Holds 16 L of dilute disinfectant in a spraying robot, over the basin where the mist is made; 500 a year. Origin on the mast's axis, level with its six supports; y forward, mm.

- Supports: (±135, 0 and ±100). Basin mouth below: 231 × 219, rim at z −5.5, to locate it; foam round the mouth, 252 × 240 outside, seals on the tank's underside.
- Standing in the basin: float well, 50 across at (0, 76), up to z −42; its feed pipe, from there to x 38, up to z −15; level switch, 18 across at (84, 34), up to z −26; overflow pipe, 18 across at (−88, 38), and the valve's receiver, 15 across at (−84, 76), both up to z −36; baffle, 150 × 2.4 round (0, 4), up to z −48.
- Room: 357 × 313 up to z 1, inside the rim of the basin's tray; 366 × 324 above that, 360 × 310 from z 140; roof at z 186, with a 61 hole at (0, 97) for filling, and under it a foam pad, squeezed to 6, that holds the tank down.
- The tank's rear wall shows from z 144 to 180, through a slot 298 wide, below a lid with a seam at x 0.
- Mist rises through its middle into a 75 tube, turned by hand and sealed by a 3 mm O-ring. A sleeve 80 across comes down round the tube to z 177.5, and keeps the ring in.
- Fountains at (±42, −26 and 34) need a clear height up to z 30.
- Air riser, 55 × 32, lip at z 2, round (0, −86).
- Outlet valve: 30 spigot at (−84, 76), reaching to z −52. Lifted out, the tank stands on the floor.
- Stop button's switch block at x −115 ±20, forward of y 108, above z 112; its lead runs down at y 146, into a pipe 18 across that stands up to z 9.5.
- It must not seat back to front.

A closed vessel with a duct through it suits rotational moulding: one piece of HDPE, 4 mm thick, with no seam in its walls. Outside it is 358 × 313 × 180 mm with 1° of draft. Its lower edge is rounded by 10 mm, and so clears the tray's rim by 3 mm at the nearest point. Less ducts and recesses it holds about 16.8 L.

- A sump of 226 × 214 mm hangs 12 mm down, 6.5 mm of it in the basin's mouth, and centres the tank.
- The duct starts as a bell 136 mm wide, which takes in all four fountains, up to z 30. It narrows to a 66 mm chimney and ends in a socket 35 mm deep for the tube.
- Moulded bores are not accurate enough for a seal, so the socket has stock and is routed to 75.4 mm. The O-ring's seat is 80.4 mm, which squeezes the cord by 10 %.
- A hood clears the riser's lip by 13 mm and opens into the bell. Turned round, the tank cannot seat: a foot lands on the valve's receiver 21 mm too high, and the riser would stop it at 14 mm.
- Four feet reach to z −57, so the valve stays 5 mm off the floor.
- Two recesses in front clear the switch and its lead.

The model, in CadQuery:

```python
"""Tank. Heights are taken from the floor under the robot: the brief's z 0 is TANK_Z, 510.5."""

import math
import cadquery as cq

HOUSE_DRAFT = 1
BAND_Z = 654
MAST_D = 75
TANK_W, TANK_D, TANK_Z, TANK_TOP, TANK_WALL, TANK_R, TANK_EDGE, TANK_TOP_EDGE = 358, 313, 510.5, 691, 4, 22, 10, 7
BAND_SEAM = (1.2, 0.5)
GAUGE_X, GAUGE_W, GAUGE_Z, GAUGE_DEPTH = 101, 21, 662, 3
SUMP_W, SUMP_D, SUMP_H = 226, 214, 12
TANK_FEET, TANK_FOOT_D, TANK_FOOT_H = [(-88, -80), (88, -80), (88, 80), (-43, 83)], 30, 45
CHIMNEY_D, BELL_D, BELL_H = 66, 136, 42
MAST_BORE, SOCKET_DEPTH, SEAL_SEAT, SEAL_DEPTH, SOCKET_STOCK = MAST_D + 0.4, 35, 80.4, 8, 1
FILL_Y, FILL_D, FILL_TOP = 97, 58, 717  # in front of the mast
BASIN_R = 22
HOOD, HOOD_Y, HOOD_TOP = (84, 64, 12), -77, 526
VALVE = (-84, 76)
TANK_BOSS_D = 30
STOP = (-115, 655)
STOP_POCKET, STOP_POCKET_Y, STOP_POCKET_Z, LEAD_GROOVE, LEAD_GROOVE_Y = 48, 108, 622, 28, 133
MAST_Z = TANK_TOP - SOCKET_DEPTH
SUMP_Z = TANK_Z - SUMP_H


def tan(degrees):
    return math.tan(math.radians(degrees))


def side_plane(y, z, draft, side):
    """The outside of the rear (-1) or front (1) wall: X along the floor, Y up the wall from z, Z outward."""
    return cq.Plane(origin=(0, side * y, z), xDir=(-side, 0, 0), normal=(0, side, tan(draft)))


def pad(outline, z0, z1, draft, edge=0):
    """A drafted block with a rounded top edge, on an outline that lies at z = 0."""
    block = cq.Workplane("XY", origin=(0, 0, z0)).placeSketch(outline).extrude(z1 - z0, taper=draft)
    return block.faces(">Z").edges().fillet(edge) if edge else block


def sunk(outline, z1, z0, draft, edge=0):
    """The same, hanging down from z1."""
    return pad(outline, -z1, -z0, draft, edge).mirror("XY")


def disc(d, x=0, y=0):
    return cq.Sketch().push([(x, y)]).circle(d / 2).reset()


def oblong(w, d, r, x=0, y=0):
    return cq.Sketch().push([(x, y)]).rect(w, d).reset().vertices().fillet(r).reset()


def drill(x, y, d, z0, z1):
    """The tool for an upright hole."""
    return cq.Workplane("XY", origin=(x, y, z0)).circle(d / 2).extrude(z1 - z0)


def carve(body, tool, edge):
    """Cut the tool out of the body, and round the edges where their surfaces meet."""
    skins = body.shells().vals() + tool.shells().vals()

    def on_both(e):
        middle = cq.Vertex.makeVertex(*e.positionAt(0.5).toTuple())
        return all(middle.distance(skin) < 0.005 for skin in skins)

    return body.cut(tool).edges().filter(on_both).fillet(edge)


def tank_wall(z):
    """The outside of the tank's rear wall."""
    return side_plane(TANK_D / 2 - (z - TANK_Z) * tan(HOUSE_DRAFT), z, HOUSE_DRAFT, -1)


def tank_recess(width, back, floor, wall=0, edge=0):
    """Open to the front and upward, behind the stop button."""
    top, depth = TANK_TOP + 2, TANK_D / 2
    outline = oblong(width + 6 + 2 * wall, depth + 2 * wall, 10 + wall, STOP[0], back - 3 + depth / 2)
    return sunk(outline, top, floor - wall, 1, edge and edge + wall)


def tank_flue(wall=0):
    """A bell that gives the fountains room, the chimney, and the mast's socket with stock for the router."""
    sump = SUMP_Z
    bore, seat, floor, ledge = MAST_BORE / 2 - SOCKET_STOCK, SEAL_SEAT / 2 - SOCKET_STOCK, MAST_Z + SOCKET_STOCK, TANK_TOP - SEAL_DEPTH + SOCKET_STOCK
    # The inner side starts at x = wall, so that the offset brings it onto the axis
    half = [(wall, sump - 10), (BELL_D / 2 + 3, sump - 10), (BELL_D / 2, sump + BELL_H), (CHIMNEY_D / 2 + 2, sump + BELL_H + 10), (CHIMNEY_D / 2, floor), (bore, floor),
            (bore + 0.4, ledge), (seat - 0.1, ledge), (seat, TANK_TOP - 2.5), (seat + 2.5, TANK_TOP), (seat + 2.5, TANK_TOP + 2), (wall, TANK_TOP + 2)]
    flue = cq.Wire.makePolygon([cq.Vector(r, 0, z) for r, z in half], close=True)
    flue = flue.fillet2D(8, [v for v in flue.Vertices() if sump < v.Z < floor - 1])
    if wall:
        flue = flue.offset2D(wall)[0]
    return cq.Workplane("XZ").add(flue).toPending().revolve(360, (0, 0, 0), (0, 1, 0))


def tank_body(wall=0):
    low, top, sump = TANK_Z + wall, TANK_TOP - wall, SUMP_Z
    tank = (
        pad(oblong(TANK_W - 2 * wall, TANK_D - 2 * wall, TANK_R - wall), low, top, HOUSE_DRAFT, TANK_TOP_EDGE - wall)
        .faces("<Z").edges().fillet(TANK_EDGE - wall)
    )
    # locates it in the basin
    x, y = SUMP_W / 2 + 1, SUMP_D / 2 + 1
    tank = (
        tank.union(sunk(oblong(SUMP_W - 2 * wall, SUMP_D - 2 * wall, BASIN_R - 3 - wall), low, sump + wall, 3, 6 - wall))
        .edges(cq.selectors.BoxSelector((-x, -y, low - 0.01), (x, y, low + 0.01)))
        .fillet(1 + wall)
    )
    # filler neck
    tank = (
        tank.union(pad(disc(FILL_D - 2 * wall, y=FILL_Y), top, FILL_TOP - wall, 1))
        .edges(cq.selectors.NearestToPointSelector((0, FILL_Y, top)))
        .fillet(1 + wall)
    )
    gauge = (
        cq.Workplane(tank_wall(GAUGE_Z)).workplane(offset=-wall)
        .center(GAUGE_X, 50 - 0.4 * wall)
        .slot2D(100, GAUGE_W + 0.8 * wall, 90)
        .extrude(GAUGE_DEPTH, both=True, taper=45)
    )
    tank = (
        tank.cut(gauge)
        .cut(tank_flue(wall))
        .edges(cq.selectors.NearestToPointSelector((0, 0, sump + wall)))
        .fillet(6 - wall)
    )
    # A hood over the air riser. It also keys the tank: turned round, it does not go down, and the valve stays shut
    hood = pad(oblong(HOOD[0] + 2 * wall, HOOD[1] + 2 * wall, HOOD[2] + wall, y=HOOD_Y), sump - 1, HOOD_TOP + wall, 1, 8 + wall)
    tank = carve(tank, hood, 5 - wall)
    # Room for the stop button's contacts and their lead
    recess = tank_recess(STOP_POCKET, STOP_POCKET_Y, STOP_POCKET_Z, wall, 4).union(tank_recess(LEAD_GROOVE, LEAD_GROOVE_Y, TANK_Z - 1, wall))
    tank = carve(tank, recess, 5 - wall)
    for x, y in TANK_FEET:  # set down, it stands on these, with its shut plunger 5 clear of the floor
        tank = (
            tank.union(sunk(disc(TANK_FOOT_D - 2 * wall, x, y), sump + wall, sump + wall - TANK_FOOT_H, 2, 6 - wall))
            .edges(cq.selectors.NearestToPointSelector((x, y, sump + wall)))
            .fillet(1 + wall)
        )
    # a shallow groove carries the lid's seam on down the rear wall
    seam = (
        cq.Workplane(tank_wall(BAND_Z - 10)).workplane(offset=-wall)
        .center(0, 30)
        .rect(BAND_SEAM[0] + wall, 60)
        .extrude(BAND_SEAM[1], both=True, taper=30)
    )
    return tank.cut(seam)


result = (
    tank_body()
    .cut(tank_body(TANK_WALL))
    .cut(drill(0, FILL_Y, FILL_D - 2 * TANK_WALL, TANK_TOP - TANK_WALL - 1, FILL_TOP))
    .cut(drill(*VALVE, TANK_BOSS_D + 0.2, SUMP_Z, TANK_Z))
    .cut(drill(0, 0, MAST_BORE, MAST_Z, TANK_TOP))
    .cut(drill(0, 0, SEAL_SEAT, TANK_TOP - SEAL_DEPTH, TANK_TOP))  # squeezes the O-ring by 10 %, and takes the sleeve that keeps it in
)
```
